- Two gripper jaws swing on this pin, 14° each in opposite directions, every time a panel is picked up or released.
- Datum: the middle plane between the jaws.
- Jaw holes: 8 mm, one from 0.05 to 10.9 mm above the plane, the other the same below.
- Support: 8 mm reamed holes in two aluminium walls, 11 to 17 mm from the plane on each side.
- Steel cover plates lie on the walls at ±17 mm and close both ends.
- Worst load: 2,190 N from each jaw (1,550 N from its cam roller plus 640 N from the sheet), in opposite directions, about 5.5 mm from the plane.
- Greased; oily surroundings, -20 to 80 °C. Must slide out by hand once a cover is off.
- 1,500 a year.

The cover plates already close both holes, so the pin needs no head, groove or clip. It is a plain cylinder 33.8 mm long, with 0.2 mm of end play between the plates.

The opposed jaw loads form a couple, which the walls carry with 2,190 x 11 / 28 = 860 N each. Bending is greatest under a jaw: 860 x 8.5 / 50 mm³ = 146 MPa, modest for hardened steel. Wear matters more, so it is 100Cr6, turned, hardened and ground to 7.97 mm. That leaves 0.03 mm for grease and lets it slide out by hand. Chamfers of 0.6 mm lead it through the four holes.

The model, in build123d:

```python
"""Pivot pin."""

from build123d import *

PIVOT_D = 8
LEAD_IN = 0.3
PIN_L = 33.8
PIN_PLAY = 0.03
d = PIVOT_D

with BuildPart() as pin:
    Cylinder((d - PIN_PLAY) / 2, PIN_L)
    chamfer(pin.edges().filter_by(GeomType.CIRCLE), 2 * LEAD_IN)

result = pin.part
```
